Between a small robot's forearm and its claw sits this connecting piece, which has no joint of its own. Datum: the forearm's outer face (measure inward) and the upper face of the hook at its lower end (measure down).

- Forearm: a vertical strip 1 mm thick and 20 mm wide. Its hook turns inward at the bottom, 1 mm thick, 11 mm deep from the outer face, with a 1 mm inside bend radius. The wrist must hang on the hook, with 1 mm left above it for the joint.
- Claw: fixed below. Its upper face is 14 mm down, with 1 mm left for the joint. That joint measures 7.5 × 18 mm, centred 6.75 mm inward.
- If the claw is caught, 1.5 N acts 38 mm below the datum, sideways.
- Indoor use; 2,000 a year.

Hanging on a hook and offering a flat underneath calls for a loop. A strip of 1 mm aluminium 5052-H32, 20 mm wide, is laser-cut and bent three times at 90°. The closing bend is made over a mandrel, because the loop then surrounds the tool.

Outside, the loop is 13.5 mm wide and 15 mm high. Its top wall lies over the hook, so the hand's weight presses the joint. The floor lies 13 mm down, 1 mm above the claw, with 9.5 mm of flat for the 7.5 mm joint.

The upper outer corner stays open for the forearm. The top wall stops 2.5 mm short of the outer face, just clear of the hook's bend, and the outer wall ends 1 mm below the hook. That wall is flush with the forearm.

A caught claw gives 1.5 × 38 = 57 N mm, or 57 / 3.3 = 17 MPa in the strip.

CAD program (build123d, mm):

```python
"""Wrist, lying on its outer wall: x points down from the floor's underside, 13 mm below the hook's upper face, and z inward from the forearm's outer face."""

import math
from build123d import *

STRIP_W = 20
STRIP_T = 1
BEND_R = 1
WRIST_W = 13.5
WRIST_H = 15
WRIST_TOP = 11
WRIST_SIDE = 11
WRIST = (-WRIST_SIDE, (WRIST_SIDE, WRIST_W, WRIST_H, WRIST_TOP), (90, 90, 90))


def strip_section(start, legs, bends):
    """The edge of a strip in XZ: the first leg lies on z = 0, and every bend folds toward the inside."""
    outer, inner, heading = [Vector(start, 0)], [Vector(start, STRIP_T)], 0
    for leg, bend in zip(legs, (*bends, 0)):
        outer.append(outer[-1] + Vector(leg, 0).rotate(Axis.Z, heading))
        inner.append(outer[-1] + Vector(-STRIP_T * math.tan(math.radians(bend / 2)), STRIP_T).rotate(Axis.Z, heading))
        heading += bend
    with BuildSketch(Plane.XZ) as section:
        with BuildLine():
            FilletPolyline(*outer, radius=BEND_R + STRIP_T)
            Line(outer[-1], inner[-1])
            FilletPolyline(*inner[::-1], radius=BEND_R)
            Line(inner[0], outer[0])
        make_face()
    return section.sketch


section = strip_section(*WRIST)
with BuildPart() as wrist:
    extrude(section, amount=STRIP_W / 2, both=True)

result = wrist.part
```
